- Closes the right-hand back edge of a mower's charging dock, beside and under its tower.
- Datum: ground at the middle of the dock's back; x toward this part, y toward the lawn, in mm.
- Dock plate: top at 16, bevelled to a 4 mm outer edge. Its seam runs through (59.5, 5), (124, 5), (126, 2.5), (141, 6), (142, 9.5), (212, 25.5), (214, 22.5), (229, 26), (230, 29.5), (300, 35); the plate stays 0.4 behind it at the ground and, being drafted, 0.7 at its top.
- Under the plate, screw bosses for 2.9 screws at (105, 17) and (185, 32) end at height 6.4.
- The tower's hood stands at height 32 and reaches x 116.5.
- Lies on soil in sun and rain.
- 15,000 a year.

The cover continues the plate's surfaces, so it takes the same 16 mm top and bevelled edge. Under the hood it rises to 32 mm. There it reaches x 117.5 at the ground and is drafted, so that the hood's foot stands about flush on it. It keeps 0.4 mm from the seam line at the ground, so 0.8 mm is open between the two parts there. Both edges are drafted, which widens the gap to 1.4 mm at the plate's top.

It is a shell with 2.4 mm walls, 2 mm along the seam, about 195 mm long and open below. PP suits wet soil, but plain PP turns brittle in the sun, so it must be a UV-stabilised grade. With an open underside it moulds without slides.

No screw should show from above. Two tongues, 10 mm wide, reach about 12 mm forward under the plate to its bosses. Each ends in a 12 mm cup that meets the boss at 6.4 mm. The screw's head bears at 4 mm inside the cup and so ends 1.6 mm above the ground, where it cannot rock the dock.

The part in build123d (millimetres):

```python
"""Right edge cover. It lies at negative x here: the program's x runs opposite to the brief's."""

from math import atan2, degrees, hypot, radians, tan
from build123d import *

DRAFT = 1.0
THIN = 2.4  # small mouldings
SMALL = (2.3, 3.2, 6.2)
PLATE_PLAN, PLATE_H, PLATE_EDGE, PLATE_BEVEL = [(125, -17, 300), (263, 26, 38), (281, 560, 1500), (276, 745, 80), (120, 778, 500)], 16, 4, 15
RAMP_END, RAMP_R, RAMP_W, RAMP_STEPS = 778, 1100, 62, 4
SEAM = [(59.5, 5), (124, 5), (126, 2.5), (141, 6), (142, 9.5), (212, 25.5), (214, 22.5), (229, 26), (230, 29.5), (300, 35)]
SEAM_GAP, EDGE_SCREWS, PLINTH_Z = 0.8, [(105, 17), (185, 32)], 32
TOWER_HALF = 121.5
HOOD_BACK = -17
HOOD_TAPER = 5


def post(d, root, tip, at=(0, 0), draft=DRAFT):
    """A round boss or cored hole along z, d across at its root and drafted toward its tip."""
    height = abs(tip - root)
    plane = Plane((*at[:2], root), x_dir=(1, 0, 0), z_dir=(0, 0, tip - root))
    return Solid.make_cone(d / 2, d / 2 - height * tan(radians(draft)), height, plane) if draft else Solid.make_cylinder(d / 2, height, plane)


def outline(corners, radius=0):
    """A flat face through corners, each rounded to radius or to its own third number."""
    with BuildSketch() as sketch:
        with BuildLine():
            Polyline(*[corner[:2] for corner in corners], close=True)
        make_face()
        for x, y, r in [(*corner, radius)[:3] for corner in corners]:
            if r:
                fillet(sketch.vertices().sort_by_distance((x, y, 0))[0], r)
    return sketch.face()


def both_sides(half, out=0):
    """A flat face from the (x, y, radius) corners of its left half, grown by out."""
    face = outline([*half, *[(-x, y, r) for x, y, r in reversed(half)]])
    return Face(face.outer_wire().offset_2d(out)) if out else face


def oblong(x0, x1, y0, y1, radius=0):
    return outline([(x0, y0), (x1, y0), (x1, y1), (x0, y1)], radius)


def drafted(face, root, tip, draft=DRAFT):
    """A flat face at height root, drawn toward tip with draft; a negative draft widens it."""
    height = abs(tip - root)
    if draft < 0:
        face, root, tip = Face(face.outer_wire().offset_2d(-height * tan(radians(draft)), Kind.INTERSECTION)), tip, root
    face = face if face.normal_at().Z > 0 else -face
    solid = Solid.extrude_taper(face, (0, 0, height), abs(draft)) if draft else Solid.extrude(face, (0, 0, height))
    return (solid if tip > root else solid.mirror(Plane.XY)).moved(Pos(0, 0, root))


def rib(start, end, thick, root, tip):
    """A straight rib from start to end, thick at its root."""
    length, angle = hypot(end[0] - start[0], end[1] - start[1]), degrees(atan2(end[1] - start[1], end[0] - start[0]))
    return drafted(oblong(0, length, -thick / 2, thick / 2), root, tip, 0.6).moved(Location((*start[:2], 0), (0, 0, angle)))


def sector(profile, angle, middle):
    """A profile in (radius, z), swung through angle about middle."""
    return Solid.revolve(Plane.XZ * outline(profile), angle, Axis.Z).rotate(Axis.Z, middle - angle / 2)


def slab(depth=0.0):
    """The dock plate and its edge covers as one block, depth under their outer surface."""
    bevel, top = atan2(PLATE_BEVEL, PLATE_H - PLATE_EDGE), PLATE_H - depth
    knee = PLATE_EDGE - depth * tan(bevel / 2)
    with BuildPart() as block:
        add([drafted(both_sides(PLATE_PLAN, -depth), knee, 0, -DRAFT), drafted(both_sides(PLATE_PLAN, -depth), knee, top, degrees(bevel))])
        tread, rise = RAMP_W / RAMP_STEPS, (PLATE_H - PLATE_EDGE - 1) / RAMP_STEPS
        ramp = [(RAMP_R - k * tread - run - 2, PLATE_EDGE + 1 + (k + part) * rise - depth) for k in range(RAMP_STEPS) for run, part in ((0, 0), (tread - 2, 0.65))]
        ramp = [*(ramp[:1] if depth else ramp), (RAMP_R - RAMP_W - 2, top)]
        add(sector([*ramp, (RAMP_R - RAMP_W - 4, top + 1), (RAMP_R + 30, top + 1), (RAMP_R + 30, ramp[0][1])], 40, 90).moved(Pos(0, RAMP_END - RAMP_R)), mode=Mode.SUBTRACT)
    return block.part


def behind_seam(out=0.0):
    """The plan of the left edge cover, grown by out."""
    face = outline([*SEAM, (SEAM[-1][0], -40), (SEAM[0][0], -40)])
    return Face(face.outer_wire().offset_2d(out, Kind.INTERSECTION))


def plinth(half, depth=0.0):
    """The foot of the tower's back, on which the hood stands."""
    return drafted(oblong(depth - half, half - depth, HOOD_BACK - 0.9 + depth, SEAM[0][1] - depth, 3.5 - depth), 0, PLINTH_Z - depth, 1.6)


def make_left_edge_cover():
    """Closes the channel along the plate's back edge; two tongues are screwed under the plate."""
    half = TOWER_HALF - HOOD_TAPER + 1
    with BuildPart() as room:
        add([slab(THIN), plinth(half, THIN)])
        add(drafted(behind_seam(-SEAM_GAP / 2 - 2), 0, PLINTH_Z + 1), mode=Mode.INTERSECT)
    with BuildPart() as cover:
        add([slab(), plinth(half)])
        add(drafted(behind_seam(-SEAM_GAP / 2), 0, PLINTH_Z + 1), mode=Mode.INTERSECT)
        add([rib((x, y - 16), (x, y), 10, 0, THIN) for x, y in EDGE_SCREWS] + [post(12, 0, 6.4, at) for at in EDGE_SCREWS])
        add([room.part, *[post(7.4, 0, 4, at) for at in EDGE_SCREWS], *[post(SMALL[1], 3, 7, at, -DRAFT) for at in EDGE_SCREWS]], mode=Mode.SUBTRACT)
    return cover.part


with BuildPart() as cover:
    add(mirror(make_left_edge_cover(), Plane.YZ, mode=Mode.PRIVATE))

result = cover.part
```
